Each wheel of a 10 t rail cart turns in two of these, 960 a year. Take the axle's centre as datum. A 130 x 31 mm spherical roller bearing sits there, with a 180 mm cover, 10 mm thick, on each side, held by four M8 bolts on a 158 mm circle. Each cover has a spigot that reaches 9.5 mm into the housing's bore and holds the bearing's outer ring endways, so the bore needs no shoulder. The wheel's side is 37 mm from the bearing's middle.

The frame offers a shelf 150 mm above and a post 150 mm toward the cart's middle, with a weld in their corner and about 2 mm of shims on each. M16 bolts go up into the shelf 131 and 168 mm out toward the cart's end, and through the post 63 and 98 mm below the axle. The bearing pushes up with 31 kN, along the axle with 8.6 and, at the track's end, toward the post with 10. Stay within 125 mm below the axle. It needs regreasing.

The forces toward shelf and post press the housing against the frame, so I give it two flat feet, each 148 mm from the axle's centre, and the bolts' grip takes the thrust along the axle. This corner shape with a round boss suits a sand casting, and ductile iron takes the knocks of rail joints.

Width follows from the wheel: 25 mm of half width plus a 10 mm cover leaves 2 mm of air. The body is 44 mm wide with 1.5° of draft, and shallow pockets lighten it. The upper foot runs out into a 25 mm ear with 19 mm holes, so the bolts allow some shifting when the wheel is squared. The rear foot is tapped M16 and ends 118 mm below the axle. A 14 mm chamfer clears the corner weld.

Bore and feet are milled in one set-up, then the bore is ground to 130.04 mm. A drilled way leads from a grease nipple to the bearing.

The model, in build123d:

```python
"""Bearing housing."""

import math
from build123d import *

BAY_TOP = 300
WHEEL_D = 300
AXLE_Z = WHEEL_D / 2
BEARING_D = 130
HOUSING_BORE = BEARING_D + 0.04  # G7
HOUSING_W, HOUSING_BODY_W, HOUSING_BOSS_D, HOUSING_DRAFT, HOUSING_STOCK = 50, 44, 190, 1.5, 3
SHIM_T = 2
FOOT_HOLE = 19
HOUSING_SEAT = BAY_TOP - AXLE_Z - SHIM_T  # from the axle to both feet
HOUSING_RELIEF = 14  # clears the weld between shelf and post
HOUSING_EAR, HOUSING_EAR_T, HOUSING_HEEL, HOUSING_HEEL_W, HOUSING_FILLET = 192, 25, 118, 50, 11
HOUSING_POCKET = ((-128, 128), (-128, 25), (-85, 85), (-25, 128))
SHELF_BOLTS, POST_BOLTS, POST_BOLT_DEPTH = (131, 168), (-98, -63), 28
NIPPLE_DEPTH, TOOLING_HOLES = 8, [(-122, -15), (65, 120)]
COVER_D = 180
COVER_PCD = 158
CLEAR = {4: 4.5, 5: 5.5, 6: 6.6, 8: 9, 10: 11, 12: 13.5, 16: 17.5}
X = Vector(1, 0, 0)
Y = Vector(0, 1, 0)
ON_FLOOR = (Align.CENTER, Align.CENTER, Align.MIN)


def span(x0, x1, y0, y1, z0, z1, mode=Mode.ADD):
    """A block between its limits, in the part that is being built."""
    with Locations((x0, y0, z0)):
        Box(x1 - x0, y1 - y0, z1 - z0, align=Align.MIN, mode=mode)


def rounds(d, z0, z1, places=((0, 0),), mode=Mode.ADD):
    """Round bosses along z, in the part that is being built."""
    with Locations(*[(x, y, z0) for x, y in places]):
        Cylinder(d / 2, z1 - z0, align=ON_FLOOR, mode=mode)


def bores(d, z0, z1, places=((0, 0),)):
    rounds(d, z0, z1, places, Mode.SUBTRACT)


def bolt_circle(d, count, start=0):
    return [(d / 2 * math.cos(math.radians(start + 360 * k / count)), d / 2 * math.sin(math.radians(start + 360 * k / count))) for k in range(count)]


def turned(profile):
    """A solid of revolution about z through (diameter, z) corners."""
    with BuildPart() as part:
        with BuildSketch(Plane.XZ):
            with BuildLine():
                Polyline(*[(d / 2, z) for d, z in profile], close=True)
            make_face()
        revolve(axis=Axis.Z)
    return part.part


COVER_HOLES = bolt_circle(COVER_PCD, 4, 45)


def housing_outline(stock):
    """Corners of the bearing housing about its bore: x toward the cart's end, y up. stock stands on the feet and under the ear."""
    foot, boss, ear = HOUSING_SEAT + stock, HOUSING_BOSS_D / 2, HOUSING_SEAT - HOUSING_EAR_T - stock
    heel, toe = HOUSING_HEEL_W - HOUSING_SEAT, HOUSING_SEAT - HOUSING_RELIEF - stock
    return [(-toe, foot), (-foot, toe), (-foot, -HOUSING_HEEL), (heel, -HOUSING_HEEL), (heel + HOUSING_HEEL - boss, -boss), (boss, -boss), (boss, ear), (HOUSING_EAR, ear),
            (HOUSING_EAR, foot)]


def housing_casting():
    """The housing as cast, parted in its middle plane."""
    boss = HOUSING_BOSS_D / 2
    with BuildPart() as part:
        with BuildSketch() as outline:
            Polygon(*housing_outline(HOUSING_STOCK), align=None)
            fillet(outline.vertices().sort_by_distance((boss, -boss, 0))[0], boss)
            fillet(outline.vertices().sort_by_distance((boss, HOUSING_SEAT - HOUSING_EAR_T, 0))[0], HOUSING_FILLET)
        extrude(amount=HOUSING_BODY_W / 2, taper=HOUSING_DRAFT)
        with BuildSketch(Plane.XY.offset(HOUSING_BODY_W / 2)):
            Circle(COVER_D / 2 + 1)
        extrude(amount=(HOUSING_W - HOUSING_BODY_W) / 2 + HOUSING_STOCK, taper=10)
        fillet([e for e in part.edges().filter_by(GeomType.CIRCLE) if abs(e.radius - COVER_D / 2 - 1) < 0.01], 3)
        with BuildSketch(Plane.XY.offset(HOUSING_BODY_W / 2)) as pocket:
            Polygon(*HOUSING_POCKET, align=None)
            fillet(pocket.vertices(), 6)
        extrude(amount=-10, taper=10, mode=Mode.SUBTRACT)
        fillet(part.edges().filter_by_position(Axis.Z, HOUSING_BODY_W / 2 - 10.1, HOUSING_BODY_W / 2 - 9.9), 3)
        Cone(BEARING_D / 2 - HOUSING_STOCK - 1, BEARING_D / 2 - HOUSING_STOCK + 0.5, HOUSING_W / 2 + HOUSING_STOCK, align=ON_FLOOR, mode=Mode.SUBTRACT)
        mirror(about=Plane.XY)
    return part.part


half, boss, ear = HOUSING_W / 2, HOUSING_BOSS_D / 2, HOUSING_SEAT - HOUSING_EAR_T
with BuildPart() as part:
    add(housing_casting())
    span(-HOUSING_SEAT, 2 * HOUSING_EAR, -2 * HOUSING_HEEL, HOUSING_SEAT, -half, half, Mode.INTERSECT)
    with BuildSketch():
        with Locations((boss + HOUSING_FILLET - HOUSING_STOCK, ear)):
            RectangleRounded(2 * HOUSING_EAR, 4 * HOUSING_FILLET, HOUSING_FILLET, align=(Align.MIN, Align.MAX))
    extrude(amount=half, both=True, mode=Mode.SUBTRACT)
    add(turned([(0, -half), (BEARING_D + 2, -half), (HOUSING_BORE, 1 - half), (HOUSING_BORE, half - 1), (BEARING_D + 2, half), (0, half)]), mode=Mode.SUBTRACT)
    bores(CLEAR[8], -half, half, COVER_HOLES)
    bores(CLEAR[6], -half, half, TOOLING_HOLES)
    with Locations(*[Plane((x, HOUSING_SEAT, 0), z_dir=Y) for x in SHELF_BOLTS]):
        Hole(FOOT_HOLE / 2, HOUSING_EAR_T + 1)
    with Locations(*[Plane((-HOUSING_SEAT, y, 0), z_dir=-X) for y in POST_BOLTS]):
        Hole(8, POST_BOLT_DEPTH)
        Hole(7, POST_BOLT_DEPTH + 6)
    with Locations(Plane((boss, 0, 0), z_dir=X)):  # grease way into the bearing's groove
        Hole(4, NIPPLE_DEPTH)
        Hole(3.5, boss - BEARING_D / 2 + 2)

result = part.part
```
